A 25 mm crankshaft with an 8 × 7 mm key turns at 3,000 rpm and must drive a generator at about 4,170 rpm, through a cogged V-belt 13 mm wide and 8 mm deep. The generator's pulley has a pitch diameter of 72 mm and takes 4 N m. Our pulley fills the 20 mm between the crankshaft's 30 mm shoulder and a 44 mm hub, and the belt runs midway. One bolt clamps the whole stack with 40 kN. Dust and grass juice get in. 600 a year.

The speeds fix the pitch diameter: 72 × 4,170 / 3,000 = 100 mm. With the belt flush in its groove, the outside is 106 mm.

The clamp decides the material. On the shoulder the contact ring is only 26 to 30 mm across, about 160 mm² beside the keyway, so 40 kN presses it with some 250 MPa. Soft aluminium could set there and let the bolt go slack. C45 steel stands it, zinc-plated against the damp.

The pulley is turned from bar, with bore and groove in one chucking so that the belt runs true. The groove is 13 mm wide at the rim, 34° and 12 mm deep, which leaves 4 mm under the belt so that it wedges on its flanks. The keyway is broached right through. The body stays solid and both faces flat, because the clamp force passes through them.

CAD program (CadQuery, mm):

```python
"""Engine pulley."""

from math import radians, tan
import cadquery as cq

CRANK_D = 25
CRANK_KEY = (8, 7, 45)
PULLEY_Z, PULLEY_D, GROOVE_WIDE, GROOVE_DEEP, GROOVE_ANGLE = (129, 149), (106, 78), 13, 12, 34


def key_depth(shaft, key):
    """From the axis to the floor of the shaft's keyway and to the roof of the hub's (DIN 6885)."""
    floor = shaft / 2 - key[1] / 2 - 0.5
    return floor, floor + key[1] + 0.3


def hub_keyway(shaft, key, z0, z1):
    return (
        cq.Workplane("XY", origin=(0, 0, z0))
        .box(key_depth(shaft, key)[1], key[0], z1 - z0, centered=(False, True, False))
    )


def pulley(d, bore):
    """The section of a V pulley, from its underside."""
    wide, r, a = PULLEY_Z[1] - PULLEY_Z[0], d / 2, bore / 2
    root = GROOVE_WIDE / 2 - GROOVE_DEEP * tan(radians(GROOVE_ANGLE / 2))
    groove = [
        (r, wide / 2 - GROOVE_WIDE / 2),
        (r - GROOVE_DEEP, wide / 2 - root),
        (r - GROOVE_DEEP, wide / 2 + root),
        (r, wide / 2 + GROOVE_WIDE / 2),
    ]
    return [
        (a, 0.5), (a + 0.5, 0), (r - 0.5, 0), (r, 0.5),
        *groove,
        (r, wide - 0.5), (r - 0.5, wide), (a + 0.5, wide), (a, wide - 0.5),
    ]


result = (
    cq.Workplane("XZ")
    .polyline(pulley(PULLEY_D[0], CRANK_D))
    .close()
    .revolve(360, (0, 0), (0, 1))
    .cut(hub_keyway(CRANK_D, CRANK_KEY, 0, 30))
)
```
